Datum: floor of the pipe's inlet pocket.
- First section of a tuned pipe. It widens steadily, so that each exhaust pulse sends suction back to the engine.
- Inlet pocket: 19.3 mm across, 4.5 mm deep, with a 13 mm gas passage in its floor.
- At the far end, from 83 mm on, it meets two shells: an outer one of 36.5 mm inside diameter and an inner cone of 34.1 mm outside diameter.
- A pressure fitting, 8 mm long, sits on top at 65-73 mm. Its saddle has an 18.1 mm radius, and its 1.8 mm passage is at 67.2 mm.
- Joints must be gas-tight. Hot, oily exhaust; landing knocks.
- As light as practical. 4,000 a year.

A thin round shell that widens along its length is a natural spinning. I use 0.91 mm 5052-H32 sheet, which welds well and polishes. The shell is 87 mm deep and only 36 mm wide, from a blank about 100 mm across, so the sheet must be annealed before spinning and again between passes as it hardens.

It starts 17.2 mm inside and opens in two stages, at half angles of about 7 and 13 degrees. Large radii blend the stages, so the sheet flows without a crease. The last part is a straight belly, 34.4 mm inside and 36.2 mm outside. It begins before the fitting, so the saddle sits on a true cylinder.

The inlet end turns in to a flat about 13.4 mm across, which gives the spinning lathe's tailstock something to press on. A 13 mm hole is then pierced in it, and the narrow rim that remains seats on the pocket's floor. The 19.0 mm outside drops into the pocket with 0.3 mm of play.

The far end overlaps both shells by 3.9 mm, enough to locate them for welding. A 1.8 mm hole is pierced under the fitting.

The part in CadQuery (millimetres):

```python
"""Diffuser. Z = 0 is the inner face of the inlet's rim, 0.91 mm in from the datum; Z runs to the far end, and +X points up to the fitting."""

import math

import cadquery as cq

STUB_BORE = 13
INLET_X, INLET_SEAT = 18, (19.3, -2.5)
SHEET = 0.91
DIFFUSER = [(STUB_BORE, 0), (17.2, 0, 1.9), (17.2, 5.5, 15), (23, 29, 80), (34.4, 54, 60), (34.4, 86)]  # inside of the shell
DIFFUSER_X = INLET_X + INLET_SEAT[1] - SHEET
FITTING_X = -53.5
TAPPING_D = 1.8
TAPPING_AT = 1.8


def contour(rows, wall=0):
    """The line through the rows, moved out by the wall: its ends, and three points for each rounded corner."""

    def out(direction):
        return direction.normalized().cross(cq.Vector(0, 0, 1)) * wall

    corners = [cq.Vector(d / 2, z) for d, z, *_ in rows]
    points = [corners[0] + out(corners[1] - corners[0])]
    for before, corner, after, row in zip(corners, corners[1:], corners[2:], rows[1:]):
        radius = row[2]
        u, v = (corner - before).normalized(), (after - corner).normalized()
        half = u.getAngle(v) / 2
        reach = radius * math.tan(half)
        middle = corner + (v - u).normalized() * (radius / math.cos(half) - radius)
        points += [corner - u * reach + out(u), middle + out(u + v), corner + v * reach + out(v)]
    points.append(corners[-1] + out(corners[-1] - corners[-2]))
    return [(p.x, p.y) for p in points]


def draw(profile, points):
    """Lines and arcs through the points of a contour, from its first point on."""
    for start, middle, end in zip(points[1:-1:3], points[2:-1:3], points[3:-1:3]):
        profile = profile.lineTo(*start).threePointArc(middle, end)
    return profile.lineTo(*points[-1])


def shell(rows, wall):
    """A round shell of even wall, outside the rows."""
    inside = contour(rows)
    outside = contour(rows, wall)[::-1]
    profile = draw(cq.Workplane("XZ").moveTo(*inside[0]), inside)
    profile = draw(profile.lineTo(*outside[0]), outside)
    return profile.close().revolve(360, (0, 0, 0), (0, 1, 0))


tapping = (
    cq.Workplane("YZ", origin=(0, 0, DIFFUSER_X - FITTING_X - TAPPING_AT))
    .circle(TAPPING_D / 2)
    .extrude(25)
)
diffuser = shell(DIFFUSER, SHEET).cut(tapping)

result = diffuser
```
